- Ties the two long rails of a medical table's base and takes the thrust of its lift actuator.
- Datum: the actuator's rear eye, midway between the rails and 15 mm below their tops.
- Rails: inner faces 470 mm apart, 100 mm high.
- Eye: held by two lugs 8 mm thick, 20.5 mm to each side. Their feet are 30 mm high, centred on the eye's height, and end 25 mm behind it.
- Thrust: up to 10 kN straight back, within 6 degrees of level.
- Two bundles of cable cross over the top, 161 mm to each side. Each has a clamp with one M4 screw, 58 mm behind the eye.
- The brace itself may not rise above the rails' tops. Cables drop down 123 mm behind the eye.
- Below: the lift's two tie bars pass lengthwise under the brace, 218 to 226 mm to each side. Their tops come up to 20 mm below the eye when the lift is at its lowest.
- Quantity: 150 a year. Dry indoor use.

The thrust is nearly level, so the brace needs its depth lengthwise, not in height. A box tube 80 wide and 30 high, laid flat, gives that. The tube is exactly as high as the lugs' feet, and its middle lies at the eye's height, so the push hardly twists it.

Taken as simply supported, each lug brings 5 kN at 214.5 mm from the rail: 1,073 N m. The section modulus is about 11,000 mm³ with 3 mm walls, so the stress is about 97 MPa. S235 is enough, and the welded ends lower it further.

The tube is sawn square to 470 mm. Its top lies flush with the rails, and its underside clears the tie bars by 5 mm. The cables come up 18 mm behind it and bend over its top. Two M4 threads in the top wall take the clamps. A 5 mm hole in the underside lets air out while the ends are welded shut. Powder coat follows.

The model, in CadQuery:

```python
"""Base brace.

The origin is the middle of the tube, 65 mm behind the actuator's eye and level with it; x runs across, y backward and z up.
"""

import cadquery as cq

SIDES = (-1, 1)  # the patient's right and left
RAIL_TUBE = (50, 100, 3, 5)
FLAT_TUBE = (80, 30, 3, 5)
VENT_D, VENT_AT = 5, 90  # lets the air out of a tube while it is welded shut
RAIL_X = 260
BRACE = 2 * RAIL_X - RAIL_TUBE[0]
BACK_X = 180
LOOM_X = (161, 192, BACK_X)  # only the first is used here: from the brace's middle to that of each bundle of cables
LOOM_TONGUE = 13
BRACE_CLAMP = -20


def tube(size, length):
    """A length of box tube along x."""
    wide, high, wall, r = size
    bore = cq.Workplane().box(length, wide - 2 * wall, high - 2 * wall).edges("|X").fillet(r - wall)
    return cq.Workplane().box(length, wide, high).edges("|X").fillet(r).cut(bore)


wide, high, wall, r = FLAT_TUBE

brace = tube(FLAT_TUBE, BRACE)
brace = (
    brace.copyWorkplane(cq.Workplane("XY", origin=(0, 0, -high / 2)))
    .center(VENT_AT, 0)
    .circle(VENT_D / 2)
    .cutBlind(wall)
)

# M4 for loom clamps, through the top wall
brace = (
    brace.copyWorkplane(cq.Workplane("XY", origin=(0, 0, high / 2)))
    .pushPoints([(side * LOOM_X[0], BRACE_CLAMP + LOOM_TONGUE) for side in SIDES])
    .circle(4 / 2)
    .cutBlind(-wall)
)

result = brace
```
